Background: a rocking shaft under a sewing machine's bed lifts the feed dog once per stitch, 83 times a second. This part turns the shaft's rocking into the push of a short link.

- Shaft: 10 mm, plain, hardened and ground. The part must sit on it at any angle, since the mechanic sets the height of the dog by it.
- Link: 4.8 mm thick, with its pivot 25 mm from the shaft's axis. It runs on a 5 mm shoulder screw with an M4 thread 7 mm long.
- The link lies in front of the part. The rib that holds the shaft's bearing begins 11 mm behind the link.
- Load: about 65 N at the link, alternating.
- It works in oil mist. Yearly need: 40.

65 N at 25 mm is 1.6 N m, back and forth, and the angle must stay adjustable. That rules out a flat or a key, so two M5 set screws clamp the plain shaft. They stand at right angles, which seats the bore in two directions. At 2 kN each they press the shaft on the bore's wall with √2 × 2,000 = 2,830 N together. With a friction of 0.15 at both tips and at the wall they hold (2 × 2,000 + 2,830) × 0.15 × 5 mm = 5.1 N m.

The lever is a pear shape, 10.5 mm in radius round the shaft and 6 mm round the pivot, laser-cut from 9.5 mm C45. That thickness fits the 11 mm of room, and it takes the whole 7 mm thread of the shoulder screw. Only the shaft bore is reamed; the pivot hole is tapped M4. The part is blackened against rust.

The part in CadQuery (millimetres):

```python
"""Rock crank, lying flat: z is the shaft's axis, and the upper face is the front, where the link lies."""

import math
import cadquery as cq

LEAD_IN = 0.4
PLATE_10 = 9.53
ROCK_R = 25
ROCK_D = 10


def pear(r0, r1, length):
    """Two circles and their tangents; the first lies on the origin."""
    s = (r0 - r1) / length
    c = math.sqrt(1 - s * s)
    return (
        cq.Workplane("XY")
        .moveTo(r0 * s, r0 * c)
        .threePointArc((-r0, 0), (r0 * s, -r0 * c))
        .lineTo(length + r1 * s, -r1 * c)
        .threePointArc((length + r1, 0), (length + r1 * s, r1 * c))
        .close()
    )


part = (
    pear(10.5, 6, ROCK_R)
    .extrude(PLATE_10)
    .faces(">Z")
    .workplane(origin=(0, 0, PLATE_10))
    .cskHole(ROCK_D, ROCK_D + 2 * LEAD_IN, 90)
    .faces(">Z")
    .workplane(origin=(ROCK_R, 0, PLATE_10))
    .hole(4)
)

part = part.cut(cq.Workplane("YZ", origin=(-10.5, 0, PLATE_10 / 2)).circle(5 / 2).extrude(10.5))
# the second screw goes in from the free side
part = part.cut(cq.Workplane("XZ", origin=(0, 0, PLATE_10 / 2)).circle(5 / 2).extrude(12, both=True))

result = part
```
